Four push buttons for 22.3 mm holes, with 26 mm collars, sit in a row near the rear end of a mobile robot, on its -y side only. The strip of cover that frames them runs round the end and along both sides. Taking x rearward from the body's middle and z up from the floor, in right-handed axes, the buttons are at x 301, 340, 379 and 418, z 410 mm. The skin lies 530 mm to the rear and 355 to each side, with R40 corners, and a steel wall stands 2 mm beneath it. That wall has a 24 mm hole behind each button, and M3 threads at x 455 on both sides and 256 mm either side of the middle on the end, all at z 410. The cover below ends at z 389, the top of the body's lower part is at 435, where the steel sill of a cabinet lies on it and reaches to 0.5 mm from the skin, and the side hatches end on x + z = 676. Indoor use, 100 a year.

The wall behind takes the push on the buttons, so this strip only has to fill the 2 mm to the skin. Aluminium 5052-H32 of 2 mm does that, light and free of rust at its cut edges.

It is laser-cut flat with all its holes, then rolled at the two corners. One piece round the end avoids seams at the corners.

The band runs from z 390 to 435, which leaves a 1 mm seam below and none above. It is screwed on a few tenths low, within the play of its holes, so that the sill doesn't rest on it. A 22.3 mm hole at z 410 then has 8.9 mm of metal under it and 13.9 above. The front edges follow x + z = 678, parallel to the hatches; the first button's hole stays 12 mm from that edge. Four 4.2 mm holes take the M3 screws, with 0.6 mm of play each way to even out the seams.

The part in CadQuery (millimetres):

```python
"""Button band."""

import cadquery as cq

LENGTH, WIDTH, CORNER = 1060, 710, 40
END, SIDE = LENGTH / 2, WIDTH / 2
CARRIER_TOP = 435
SEAM = 1
COVER_T = 2
BUTTON_BAND = 390
SLANT_REAR = 677
BUTTON_D = 22.3
BUTTONS = [(301 + 39 * k, 410) for k in range(4)]
SIDE_SCREWS = [(455, 410)]
END_SCREWS = [(-256, 410), (256, 410)]
COVER_HOLE = 4.2


def plan(inset, low, high):
    """The body's outline, drawn in by inset."""
    return (
        cq.Workplane("XY", origin=(0, 0, low))
        .rect(LENGTH - 2 * inset, WIDTH - 2 * inset)
        .extrude(high - low)
        .edges("|Z")
        .fillet(CORNER - inset)
    )


def slant(total, z):
    return total - z, z


side_view = (
    cq.Workplane("XZ")
    .polyline([
        (END + 1, BUTTON_BAND),
        slant(SLANT_REAR + SEAM, BUTTON_BAND),
        slant(SLANT_REAR + SEAM, CARRIER_TOP),
        (END + 1, CARRIER_TOP),
    ])
    .close()
    .extrude(SIDE + 1, both=True)
)

band = (
    plan(0, BUTTON_BAND, CARRIER_TOP)
    .cut(plan(COVER_T, BUTTON_BAND, CARRIER_TOP))
    .intersect(side_view)
)

side_screws = (
    cq.Workplane("XZ")
    .pushPoints(SIDE_SCREWS)
    .circle(COVER_HOLE / 2)
    .extrude(SIDE + 1, both=True)
)
end_screws = (
    cq.Workplane("YZ", origin=(END, 0, 0))
    .pushPoints(END_SCREWS)
    .circle(COVER_HOLE / 2)
    .extrude(9, both=True)
)
buttons = (
    cq.Workplane("XZ", origin=(0, -SIDE, 0))
    .pushPoints(BUTTONS)
    .circle(BUTTON_D / 2)
    .extrude(9, both=True)
)

result = band.cut(side_screws).cut(end_screws).cut(buttons)
```
